Two opposed plates make up the lever of a toggle clamp; this is the near one. Heights are from the base pivot, and sideways distances from the clamp's middle plane.
- Pivots at 0 and 50.5 mm up. Each takes a rivet's serrated neck, pressed into a 6 mm hole. The inner face there is 6.4 mm out.
- Between them the plate passes a rivet head 8 mm across, 24.5 mm up, that stands 7.7 mm out. As it swings it passes another like it, 35.4 mm from the base pivot.
- From about 70 mm up it lies against the far plate on the middle plane.
- A soft grip is pushed on from 82 to 145 mm up and must not pull off.
- An 8 mm stop pin, 24 mm from the base pivot, reaches 12 mm out.
- Load: 1.85 kN pull between the pivots, and half of 180 N by hand at 130 mm.
- Overall clamp width is 30 mm at most; 20,000 a year.

Only the rivet heads need extra room, so the plate is stepped out to 10 mm just where it passes them, 2.3 mm clear of the lower one. It comes back to 6.4 mm at both pivots, which keeps the rivets short. The outside is 13 mm from the middle plane, and the stop pin still catches 2 mm of the plate.

The steps cost strength. In a strip of 14 × 3 mm, 1.85 kN acting 3.6 mm off line gives 317 MPa, plus 44 MPa of direct pull. I therefore use 16MnCr5 and harden it after forming.

Higher up, the plate steps in to the middle plane and forms half of the tang, up to 145 mm. Two barbs on each edge, 0.7 mm high, have ramps towards the top and square shoulders below, so the grip slides on and is caught.

The outline is symmetrical front to back. Turned round, the same pressing serves as the far plate, with 5 mm holes.

CAD program (build123d, mm):

```python
"""Handle half."""

from math import radians, tan
from build123d import *

T = 3  # cold-rolled strip, within 0.08
PLAY = 0.2  # each side of a moving piece; the rivets' shoulders keep it
GAP = 2 * (T + PLAY)  # inside base and link; the base takes a 6 mm tongue of the fixture
CHEEK = GAP / 2 + T  # their outer faces
HANDLE_PITCH = 50.5
PIVOT_D = 6
HANDLE_W, HANDLE_HEEL = 14, 8.5
HANDLE_BEND_R = 1.5 * T
TANG_TOP = 145
BARB_Z, BARB_H, BARB_L = (117, 127), 0.7, 5  # on both edges of the tang; they bite into the grip
LEG = CHEEK + PLAY  # inner face of a leg at the pivots
BELLY = 10  # its inner face where it passes the rivet heads
BELLY_TOP = 42.6  # clears the rivet head 35.4 from the base pivot as the handle swings over it
HANDLE_STEPS = [(68.7, LEG, 45), (BELLY_TOP, BELLY, 35), (14, LEG, 30)]  # from z, to this inner face, at this angle


def handle_line():
    """Corners (y, z) of the middle of a handle half, from the top down."""
    corners = [(T / 2, TANG_TOP)]
    for z, inner, angle in HANDLE_STEPS:
        y = corners[-1][0]
        corners += [(y, z), (inner + T / 2, z - abs(inner + T / 2 - y) / tan(radians(angle)))]
    return corners + [(LEG + T / 2, -HANDLE_HEEL)]


def barb(z, half_width):
    """Corners of a barb on the rear edge, from the top down: a ramp, then a square shoulder."""
    return [(half_width, z + BARB_L), (half_width + BARB_H, z + BARB_H), (half_width + BARB_H, z), (half_width, z)]


hole = PIVOT_D

with BuildPart() as half:
    with BuildSketch(Plane.YZ):
        with BuildLine():
            FilletPolyline(handle_line(), radius=HANDLE_BEND_R + T / 2)
        trace(line_width=T)
    extrude(amount=HANDLE_W, both=True)
    with BuildSketch(Plane.XZ):
        for z in BARB_Z:
            Polygon(*reversed(barb(z, HANDLE_W / 2)), align=None)
        mirror(about=Plane.YZ)
        with Locations((0, (TANG_TOP - HANDLE_HEEL) / 2)):
            SlotOverall(TANG_TOP + HANDLE_HEEL, HANDLE_W, rotation=90)
        with Locations((0, 0), (0, HANDLE_PITCH)):
            Circle(hole / 2, mode=Mode.SUBTRACT)
    extrude(amount=BELLY + 2 * T, both=True, mode=Mode.INTERSECT)

result = half.part
```
